- Holds a small camera beside a robot's turning tool.
- Datum: the tool's axis is z, negative toward the tool; x points outward to the bracket.
- Housing: a flat at x = 41.5, 22 mm wide, from z = −30 to 21. M4 threads 7 mm deep at z = −11 and 1. Two 3 mm dowels at z = −23 and −5 stand out 4 mm. A cable clip takes the flat above z = 8.
- Camera: 34 × 34 × 70 mm, 150 g, centred at x = 119, y = −23, from z = −156 to −86. Three M3 threads in its +y side: x = 109 and 129 at z = −96, and x = 119 at z = −120.
- A plug on the tool sweeps a radius of 76 mm from z = −65 to −113. Keep 20 mm clear of it.
- The camera must return to its place after removal, without recalibration.
- 1,000 a year.

Foot, arm and leg all lie in one plane, so the bracket is a flat profile cut by laser from 12 mm 6061-T6 plate, with no bends to spring or drift. Only the foot is milled on both faces, to sit true on the housing.

The arm leaves the foot sloping outward, about 14 mm wide, and reaches x = 102 by z = −52, before the plug's zone begins. The leg then runs straight down at x = 102, 26 mm outside the sweep. The camera weighs 1.5 N, so stiffness and room for holes set the widths.

The 12 mm thickness leaves 3.7 mm beside each M4 hole in the foot. The foot is 9.5 mm deep under the screw heads and ends at z = 6, below the clip.

For repeatable refitting, the camera comes off together with its bracket: one dowel enters a close round hole and the other a slot along z. The pair fixes position and angle, and the slot forgives a small error in their spacing.

The part in CadQuery (millimetres):

```python
"""Camera bracket. ."""

import cadquery as cq

SNUG = 0.02  # play of a dowel in its hole or across its slot
PIN_FLOAT = 0.4
CLEAR = {2: 2.4, 2.5: 2.9, 3: 3.4, 4: 4.5, 5: 5.5, 6: 6.6, 8: 9}
FLAT_X = 41.5
BRACKET_T, BRACKET_FACE, BRACKET_Z, BRACKET_EDGE = 12, 51, (-29, 6), 3
BRACKET_M, BRACKET_SCREWS = 4, (-11, 1)
BRACKET_PIN, BRACKET_PIN_L, BRACKET_PINS = 3, 8, (-23, -5)  # the first in a slot, the second in a hole
LEG_X, KNEE_Z, ARM_ROOT = 102, -52, -18
CAMERA_W = 34
CAMERA_Z = (-156, -86)
CAMERA_AT = (LEG_X + CAMERA_W / 2, -(BRACKET_T + CAMERA_W) / 2)
CAMERA_HOLES = [(-10, -96), (10, -96), (0, -120)]


def bracket_outline():
    """Foot, arm and leg, as (x, z)."""
    low, high = BRACKET_Z
    far, end = LEG_X + CAMERA_W, CAMERA_HOLES[-1][1] - 6
    return [
        (FLAT_X, high), (FLAT_X, low), (BRACKET_FACE, low), (LEG_X, KNEE_Z), (LEG_X, end), (far, end),
        (far, CAMERA_Z[1]), (LEG_X + 12, KNEE_Z + 12), (BRACKET_FACE + 10, ARM_ROOT),
        (BRACKET_FACE, ARM_ROOT), (BRACKET_FACE, high),
    ]


sole = cq.Workplane("YZ", origin=(FLAT_X, 0, 0))
side = cq.Workplane("XZ", origin=(CAMERA_AT[0], BRACKET_T / 2, 0))
in_slot, in_hole = [(0, z) for z in BRACKET_PINS]
deep = BRACKET_PIN_L / 2 + 0.5

bracket = (
    cq.Workplane("XZ")
    .polyline(bracket_outline())
    .close()
    .extrude(BRACKET_T / 2, both=True)
    .edges("|Y")
    .filter(lambda e: e.Center().x > FLAT_X + 1 and e.Center().z < BRACKET_Z[1] - 1)
    .fillet(BRACKET_EDGE)
)

# screws through the foot and to the camera
bracket = (
    bracket.copyWorkplane(sole)
    .pushPoints([(0, z) for z in BRACKET_SCREWS])
    .circle(CLEAR[BRACKET_M] / 2)
    .cutBlind(BRACKET_FACE - FLAT_X)
    .copyWorkplane(side)
    .pushPoints(CAMERA_HOLES)
    .circle(CLEAR[3] / 2)
    .cutBlind(BRACKET_T)
)

# reamed pin hole, drilled a little deeper, and the slot for the other pin
reamed = BRACKET_PIN + SNUG
bracket = (
    bracket.copyWorkplane(sole)
    .pushPoints([in_hole])
    .circle(reamed / 2)
    .cutBlind(deep)
    .copyWorkplane(sole)
    .pushPoints([in_hole])
    .circle(round(reamed - 0.2, 1) / 2)
    .cutBlind(deep + 0.4)
    .copyWorkplane(sole)
    .pushPoints([in_slot])
    .slot2D(2 * PIN_FLOAT + reamed, reamed, 90)
    .cutBlind(deep)
)

result = bracket
```
